This pulley turns the input shaft of a robot's shoulder reducer, and the same one serves the elbow: 3,000 a year.

Each is driven by a 20-tooth HTD 3M motor pulley through a 6 mm belt, and must turn 2.4 times slower. Peak torque on the shaft is 1.3 N m, reversing, at up to 2,500 rpm.

The shaft is 10 mm with a flat 0.5 mm deep, and ends 5 mm beyond its shoulder with an M4 thread in the end. From that shoulder, outward:
- belt middle at 3.75 mm;
- side cover at 10.7 mm.

The reducer's case lies only 0.75 mm behind the shoulder. The motor pulley has its one flange on the reducer side of the belt, so keep the belt from walking off the other way.

20 × 2.4 gives 48 teeth, a pitch diameter of 45.8 mm. It is turned from 6061-T6, grooved on the mill and broached.

The narrow gap to the reducer settles which way round it is built. The inner face is flat and level with the shaft's shoulder, and the only flange, 48.7 mm across and 1 mm thick, is on the outside. With the motor pulley's flange on the other edge, the belt is held both ways.

The teeth are 7.5 mm wide. An M4 button screw with a 12 mm washer sits in a well in the outer face, so everything ends 8.5 mm from the shoulder, 2.2 mm short of the cover.

The D bore carries the torque. At 1.3 N m the edge of its flat sees about 175 MPa, against a yield strength of some 275 MPa, and the screw's clamp takes a share of that. I leave the disc solid, as it weighs little over 30 g.

CAD program (build123d, mm):

```python
"""Arm pulley. The face on the shaft's shoulder lies at z = 7.5, and outward is -z: the flange's outer face is at z = -1."""

import math
from dataclasses import dataclass, replace
from build123d import *

SHOULDER_HEIGHT = 295
ELBOW_OFFSET = 50
STOCK = 1.5
LEAD_IN = 0.5
PIN_GRIP = 0.01
WRIST_PIN = (2.5, 6, 2)  # the small dowel: diameter, length, and how far it stands proud
CAP_PIN = (2.5, 10, 6)  # the longer dowel, which passes the flange of the J6 reducer
PITCH = {2: 0.4, 2.5: 0.45, 3: 0.5, 4: 0.7, 5: 0.8, 8: 1.25}
CLEARANCE = {2: 2.4, 2.5: 2.9, 3: 3.4, 4: 4.5, 5: 5.5, 8: 9}
COUNTERBORE = {2.5: 5, 3: 6.2, 4: 8, 5: 9.5}
BUTTON_HEAD = {2.5: (4.7, 1.4), 3: (5.7, 1.65), 4: (7.6, 2.2)}
WIDE_WASHER = {2.5: (2.7, 8, 0.8), 4: (4.3, 12, 1)}  # DIN 9021: bore, outside, thickness
CAP = "ISO4762"
BUTTON = "ISO7380"
SUNK = "ISO10642"
CENTRE, HERE, FLIP = ((0, 0),), Location(), Rot(180, 0, 0)
ON = (Align.CENTER, Align.CENTER, Align.MIN)


def flank(y, x=0, z=0, turn=0):
    """On a side face of a link, z outward, x turned up from the link's x."""
    u, v = polar(1, turn)
    return Plane((x, y, z), (u, 0, v), (0, math.copysign(1, y), 0)).location


def front(x, z=0):
    """On a face that looks along -x; its x is the link's -y, its y is up."""
    return Plane((x, 0, z), (0, -1, 0), (-1, 0, 0)).location


def back(x, z=0):
    """On a face that looks along +x; its x is the link's y, its y is up."""
    return Plane((x, 0, z), (0, 1, 0), (1, 0, 0)).location


def top(z, x=0):
    return Pos(x, 0, z)


def under(z, x=0):
    return Pos(x, 0, z) * FLIP


def polar(r, angle, about=(0, 0)):
    return about[0] + r * math.cos(math.radians(angle)), about[1] + r * math.sin(math.radians(angle))


def bolt_circle(d, count, start=0):
    return tuple(polar(d / 2, start + 360 * k / count) for k in range(count))


def outline(circles, inset=0):
    """The face within a taut line round circles (x, y, r), taken counter-clockwise; a negative r is a hollow corner."""
    rounds = [(Vector(x, y), r - inset) for x, y, r in circles]
    if len(rounds) == 1:
        return Face(Wire.make_circle(rounds[0][1], Plane(rounds[0][0])))
    steps = list(zip(rounds, rounds[1:] + rounds[:1]))
    normals = [(b - a).normalized().rotate(Axis.Z, -math.degrees(math.acos((ra - rb) / (b - a).length))) for (a, ra), (b, rb) in steps]
    edges = []
    for ((a, ra), (b, rb)), n, following in zip(steps, normals, normals[1:] + normals[:1]):
        edges += [Edge.make_line(a + n * ra, b + n * rb), Edge.make_tangent_arc(b + n * rb, n.rotate(Axis.Z, 90), b + following * rb)]
    return Face(Wire(edges))


def pad(at, circles, z0, z1, mode=Mode.ADD, inset=0):
    """Feature: an outline, straight from z0 to z1 in the frame at."""
    extrude(at * Pos(0, 0, z0) * outline(circles, inset), z1 - z0, dir=Plane(at).z_dir, mode=mode)


def rod(at, d, z0, z1, spots=CENTRE, mode=Mode.ADD):
    """Feature: cylinders from z0 to z1 in the frame at."""
    with Locations(*[at * Pos(x, y, z0) for x, y in spots]):
        Cylinder(d / 2, z1 - z0, align=ON, mode=mode)


def hole(at, d, z0, z1, spots=CENTRE):
    rod(at, d, z0, z1, spots, Mode.SUBTRACT)


def cone(at, d0, d1, z0, z1, spots=CENTRE, mode=Mode.ADD):
    with Locations(*[at * Pos(x, y, z0) for x, y in spots]):
        Cone(d0 / 2, d1 / 2, z1 - z0, align=ON, mode=mode)


def turned(*corners):
    """Feature: a section of corners (diameter, z) or (diameter, z, chamfer), revolved about z."""
    plain, points = [Vector(c[0] / 2, 0, c[1]) for c in corners], []
    for k, (corner, p) in enumerate(zip(corners, plain)):
        points += [p + (plain[n % len(plain)] - p).normalized() * corner[2] for n in (k - 1, k + 1)] if corner[2:] else [p]
    revolve(Face(Wire.make_polygon(points)), Axis.Z)


@dataclass(frozen=True)
class Cut:
    """Round holes from the face z = 0 of at: drill, tap, ream, bore (H7, with a lead-in), sink (flat floor) or countersink."""
    what: str
    how: str
    at: Location
    d: float
    depth: float
    spots: tuple = CENTRE
    through: bool = False
    fine: float = 0  # the pitch of a fine thread

    @property
    def pilot_depth(self):
        return self.depth + 2 * PITCH[self.d]


@dataclass(frozen=True)
class Facing:
    """A face at z = 0 of at: all that stands on it within the outline, up to rise, is milled away."""
    what: str
    at: Location
    circles: tuple
    rise: float = 2 * STOCK


def spot_face(what, at, d, spots=CENTRE, rise=STOCK):
    return Cut(what, "sink", at * Pos(0, 0, rise), d, rise, spots)


def machine(features):
    """Feature: takes each of the cuts and facings off the piece."""
    for f in features:
        if isinstance(f, Facing):
            pad(f.at, f.circles, 0, f.rise, Mode.SUBTRACT)
        elif f.how == "countersink":
            cone(f.at, f.d - 2 * f.depth, f.d, -f.depth, 0, f.spots, Mode.SUBTRACT)
        else:
            hole(f.at, f.d, -f.depth, 0, f.spots)
            if f.how == "tap" and not f.through:
                hole(f.at, f.d - PITCH[f.d], -f.pilot_depth, -f.depth, f.spots)
            if f.how == "bore":
                cone(f.at, f.d, f.d + 2 * LEAD_IN, -LEAD_IN, 0, f.spots, Mode.SUBTRACT)


@dataclass(frozen=True)
class Screws:
    """A screwed joint: a piece of thickness grip lies on the face z = 0 of at; wall is given where the thread runs through."""
    what: str
    at: Location
    spots: tuple
    d: float
    length: float
    grip: float
    wall: float = 0
    kind: str = CAP

    def on(self, place, **changes):
        return replace(self, at=place * self.at, **changes)

    @property
    def tapped(self):
        return Cut(self.what, "tap", self.at, self.d, self.wall or self.length - self.grip + 2 * PITCH[self.d], self.spots, bool(self.wall))

    def holes(self, sunk=0):
        """Clearance holes in the clamped piece, counterbored by sunk."""
        head = self.at * Pos(0, 0, self.grip)
        well = [spot_face(self.what, head, COUNTERBORE[self.d], self.spots, sunk)] if sunk else []
        mouth = [Cut(self.what, "countersink", head, 2.3 * self.d, 0.65 * self.d, self.spots)] if self.kind == SUNK else []
        return [*well, Cut(self.what, "drill", head, CLEARANCE[self.d], self.grip, self.spots, True), *mouth]

    @property
    def holes_from_the_seat(self):
        return Cut(self.what, "drill", self.at * FLIP, CLEARANCE[self.d], self.grip, tuple((x, -y) for x, y in self.spots), True)

    @property
    def places(self):
        return [self.at * Pos(x, y, self.grip) for x, y in self.spots]


@dataclass(frozen=True)
class Dowel:
    """Clocks a screwed joint: it is pressed into the face z = 0 of at, and the other piece slips over it."""
    at: Location
    d: float = 3
    length: float = 8
    proud: float = 3
    web: float = 0  # given where the seat runs through

    def on(self, place):
        return replace(self, at=place * self.at)

    def through(self, web):
        """In a web too thin for a blind seat; the pin never stands out behind it."""
        return replace(self, web=web, proud=max(self.proud, self.length - web))

    @property
    def seat(self):
        return Cut("dowel", "ream", self.at, self.d - PIN_GRIP, self.web or self.length - self.proud, through=bool(self.web))

    @property
    def seat_from_behind(self):
        return replace(self.seat, at=self.at * under(-self.web))

    def hole(self, wall=0):
        return Cut("dowel hole", "ream", self.at * FLIP, self.d, wall or self.proud + 0.5, through=bool(wall))

    def hole_from_behind(self, wall):
        return Cut("dowel hole", "ream", self.at * top(wall), self.d, wall, through=True)


@dataclass(frozen=True)
class Motor:
    """Servo motor: flange face on z = 0, shaft toward +z, its two sockets on the +x side or on the tail."""
    name: str
    square: float
    length: float
    grams: float
    brake: bool = False
    tail: bool = False
    pilot: float = 30
    pcd: float = 46
    screw: float = 3
    shaft: float = 8
    socket: float = 47  # from the flange to the encoder's socket, where that is on the side

    @property
    def sockets(self):
        """Power, then encoder: z out of the mouth, x along the row of pins."""
        if self.tail:
            return [Pos(0, side * self.square / 5, -self.length) * FLIP for side in (-1, 1)]
        return [back(self.square / 2, -z) for z in (self.socket - 13.5, self.socket)]


@dataclass(frozen=True)
class Reducer:
    """Sealed strain wave unit: the flange stands on z = 0, the output face lies at z = -length."""
    name: str
    size: float  # the flexspline's diameter in tenths of an inch
    ratio: float
    grams: float
    flange: tuple  # diameter, thickness, bolt circle, bolts, thread
    body: float
    length: float
    nose: tuple  # diameter and height of the boss on the flange
    output: tuple  # diameter, bolt circle, bolts, thread
    spigot: tuple  # diameter and height of the output's pilot
    shaft: tuple  # diameter, and z of its free end unless a pulley with an end screw sets that
    bore: float = 0
    square: float = 0  # across the flats of a square flange
    by_nose: bool = False

    @property
    def seal(self):
        """Diameter and z of the O-ring's groove, on the pilot that sits in the casting."""
        return (self.nose[0], self.flange[1] + 1.6) if self.by_nose else (self.body, -2.5)

    def flange_screws(self, what, at, length, **more):
        _, thick, pcd, count, d = self.flange
        return Screws(what, at, bolt_circle(pcd, count, 180 / count), d, length, more.pop("grip", thick), **more)

    def output_screws(self, what, at, length, grip, **more):
        _, pcd, count, d = self.output
        return Screws(what, at * under(-self.length), bolt_circle(pcd, count, 180 / count), d, length, grip, **more)

    @property
    def flange_dowel(self):
        face = under(self.flange[1]) if self.by_nose else HERE
        return Dowel(Pos(*polar(20.5, 30)) * face, *(CAP_PIN if self.by_nose else WRIST_PIN)) if self.square else Dowel(Pos(self.flange[2] / 2, 0) * face)

    @property
    def output_dowel(self):
        """It stands in the mating piece and slips into the output, so no press force passes the cross roller bearing."""
        return Dowel(top(-self.length, 8.5), *WRIST_PIN) if self.square else Dowel(top(-self.length, self.output[1] / 2))


@dataclass(frozen=True)
class Pulley:
    """For HTD 3M belts: teeth from z = 0 up, one flange below, which on a driven pulley faces the other way than the motor's.
    On a solid shaft it has a D bore, and a sunk end screw clamps it against the shaft's shoulder."""
    teeth: int
    bore: float
    width: float
    screw: float = 0  # thread of the end screw
    driven: bool = True

    @property
    def pitch_r(self):
        return self.teeth * BELT_PITCH / math.tau

    @property
    def r(self):
        return round(self.pitch_r - BELT_CORD, 2)

    @property
    def seat(self):
        """The face on the shaft's shoulder; z runs toward the shaft's end."""
        return under(self.width) if self.driven else top(-PULLEY_FLANGE)

    @property
    def web(self):
        """From the shoulder to the end screw's washer."""
        return self.width + PULLEY_FLANGE - WIDE_WASHER[self.screw][2] - BUTTON_HEAD[self.screw][1]

    @property
    def end_screw(self):
        """In the frame of the seat."""
        return Screws("end screw", top(self.web - NIP), CENTRE, self.screw, max(6, 2 * self.screw), NIP + WIDE_WASHER[self.screw][2], kind=BUTTON)


BELT_PITCH = 3
BELT_CORD = 0.38
HIGH_POWER_BELT = "glass cord, high-power grade with fibre-filled teeth, 15 N of pull for each mm"  # runs in the same grooves
GROOVE_ROOT, GROOVE_DEPTH, GROOVE_FLARE, GROOVE_TIP = 0.91, 1.28, 12, 0.3  # HTD 3M: radius, depth, degrees a flank, tip radius
PULLEY_FLANGE = 1
PULLEY_RIM = 1.8
SHAFT_FLAT = 0.5
NIP = 0.3  # a clamped piece stands this much proud of what lies beside it


@dataclass(frozen=True)
class Stage:
    """A belt stage in the frame at: the driven axis is z, the motor's flange lies on z = 0, the belt's middle at lift."""
    at: Location
    motor: Motor
    small: Pulley
    large: Pulley
    belt: float
    toward: float = 0
    turn: float = 0
    lift: float = 11.5
    width: float = 6
    grade: str = "glass cord"

    @property
    def centres(self):
        a, b = self.large.pitch_r, self.small.pitch_r
        straight = self.belt - math.pi * (a + b)
        return (straight + math.sqrt(straight**2 - 8 * (a - b) ** 2)) / 4

    @property
    def motor_at(self):
        return self.at * Pos(*polar(self.centres, self.toward)) * Rot(0, 0, self.turn)

    @property
    def small_at(self):
        return self.motor_at * top(self.lift - self.small.width / 2)

    @property
    def large_at(self):
        return self.at * under(self.lift + self.large.width / 2)


SERVO = "AC servo motor 200 V {} W, {} N m rated to 3000 rpm, 6000 rpm at most, {} mm flange, absolute encoder with buffer capacitor{}"
MOTORS = {
    "J1": Motor(SERVO.format(150, 0.48, 40, ""), 40, 72, 530),
    "J2": Motor(SERVO.format(100, 0.32, 40, ", 24 V brake"), 40, 92, 680, brake=True, tail=True),
    "J3": Motor(SERVO.format(80, 0.255, 40, ", 24 V brake"), 40, 84, 600, brake=True, socket=61),
    "J4": Motor(SERVO.format(80, 0.255, 40, ""), 40, 52, 370, tail=True),
    "J5": Motor(SERVO.format(40, 0.127, 28, ", 24 V brake"), 28, 68, 270, brake=True, pilot=20, pcd=32, screw=2.5, shaft=5, socket=41),
    "J6": Motor(SERVO.format(30, 0.095, 28, ""), 28, 54, 190, pilot=20, pcd=32, screw=2.5, shaft=5, socket=41),
}
WAVE = "strain wave reducer size {}, greased and sealed for life, with cross roller bearing and {}"
REDUCERS = {
    "J1": Reducer(WAVE.format("25-50", "hollow shaft"), 25, 51, 1900, (110, 16, 102, 8, 4), 86, 24, (90, 3), (82, 72, 8, 5), (58, 4), (38, -45.75), bore=29, by_nose=True),
    "J2": Reducer(WAVE.format("20-100", "input shaft"), 20, -100, 950, (93, 5, 82, 8, 4), 72, 28, (50, 2), (58, 48, 8, 5), (24, 3), (10, 0)),
    "J3": Reducer(WAVE.format("17-50", "input shaft"), 17, -50, 620, (79, 4, 71, 8, 3), 63, 24, (44, 3), (54, 44, 8, 4), (24, 3), (10, 0)),
    "J4": Reducer(WAVE.format("17-50 in a slim housing made to order", "hollow shaft in bearings with non-contact seals"), 17, -50, 650, (72, 6, 64, 6, 3), 56, 28, (42, 7), (52, 44, 6, 3), (28, 2), (24, 29), bore=19, by_nose=True),
    "J5": Reducer(WAVE.format("11-100 flat", "input shaft"), 11, -100, 150, (52, 2.5, 44, 4, 3), 36, 17, (20, 1), (24, 14, 6, 3), (8, 2), (5, 0), square=40),
    "J6": Reducer(WAVE.format("11-50", "input shaft"), 11, -50, 190, (52, 2.5, 44, 4, 2.5), 36, 15.5, (26, 14), (24, 12.5, 4, 3), (0, 0), (5, 38), square=40, by_nose=True),
}
PULLEYS = {
    "Motor pulley": Pulley(20, 8, 7.5, 4, driven=False), "J1 pulley": Pulley(46, 29, 7.5), "Arm pulley": Pulley(48, 10, 7.5, 4), "J4 pulley": Pulley(32, 24, 7.5),
    "Wrist pulley": Pulley(20, 5, 5, 2.5, driven=False), "J5 pulley": Pulley(16, 5, 5, 2.5), "J6 pulley": Pulley(20, 5, 5, 2.5),
}
RED1, RED2, RED3, RED4, RED5, RED6 = REDUCERS.values()
DECK = 56
J1 = Stage(under(DECK), MOTORS["J1"], PULLEYS["Motor pulley"], PULLEYS["J1 pulley"], 258, grade=HIGH_POWER_BELT)
CHEEK_FLOOR = 58
ROOF_REAR = 33
J2_AT = flank(CHEEK_FLOOR, 0, SHOULDER_HEIGHT, -90)
J2 = Stage(J2_AT, MOTORS["J2"], PULLEYS["Motor pulley"], PULLEYS["Arm pulley"], 288, 4, ROOF_REAR, lift=14)
J4_MOTOR_X = -22
J4 = Stage(front(J4_MOTOR_X, ELBOW_OFFSET), MOTORS["J4"], PULLEYS["Motor pulley"], PULLEYS["J4 pulley"], 195, -88)
J1_PULLEY_PILOT = 2
J4_HUB_L = 7


def pulley_blank(p):
    low, rim = -J4_HUB_L if p is J4.large else -PULLEY_FLANGE, 2 * (p.r + PULLEY_RIM)
    if p is J4.large:
        inside = [(p.bore, p.width, 0.3), (p.bore, low, 0.3)]
    elif p is J1.large:
        inside = [(RED1.shaft[0], p.width, 0.3), (RED1.shaft[0], p.width - J1_PULLEY_PILOT), (p.bore, p.width - J1_PULLEY_PILOT), (p.bore, low)]
    else:
        well, pilot = WIDE_WASHER[p.screw][1] + 0.5, p.bore - 2 * SHAFT_FLAT
        floor = (p.seat * top(p.web)).position.Z
        upper, lower = (pilot, well) if p.driven else (well, pilot)
        inside = [(upper, p.width), (upper, floor), (lower, floor), (lower, low)]
    return lathe_piece([(rim, low), (rim, 0), (2 * p.r, 0), (2 * p.r, p.width), *inside])


def pulley_teeth(p):
    centre = p.r - GROOVE_DEPTH + GROOVE_ROOT
    groove = outline(((centre, 0, GROOVE_ROOT), (centre + 1, 0, GROOVE_ROOT + math.sin(math.radians(GROOVE_FLARE)))))
    with BuildSketch() as teeth:
        Circle(p.r)
        with PolarLocations(0, p.teeth):
            add(groove, mode=Mode.SUBTRACT)
        fillet([v for v in teeth.vertices() if math.hypot(v.X, v.Y) > p.r - 0.01], GROOVE_TIP)
    return teeth.face()


def d_bore(d):
    with BuildSketch() as section:
        Circle(d / 2)
        split(bisect_by=Plane.YZ.offset(d / 2 - SHAFT_FLAT), keep=Keep.BOTTOM)
    return section.face()


def lathe_piece(section, cuts=()):
    with BuildPart() as piece:
        turned(*section)
        machine(cuts)
    return piece.part


p = J2.large
cuts = ()

grooves, bore = outline(((0, 0, p.r + 1),)).cut(pulley_teeth(p)), d_bore(p.bore)
with BuildPart() as wheel:
    add(pulley_blank(p))
    extrude(grooves, p.width, dir=(0, 0, 1), mode=Mode.SUBTRACT)
    if p.screw:
        extrude(bore, p.width, both=True, mode=Mode.SUBTRACT)
    machine(cuts)

result = wheel.part
```
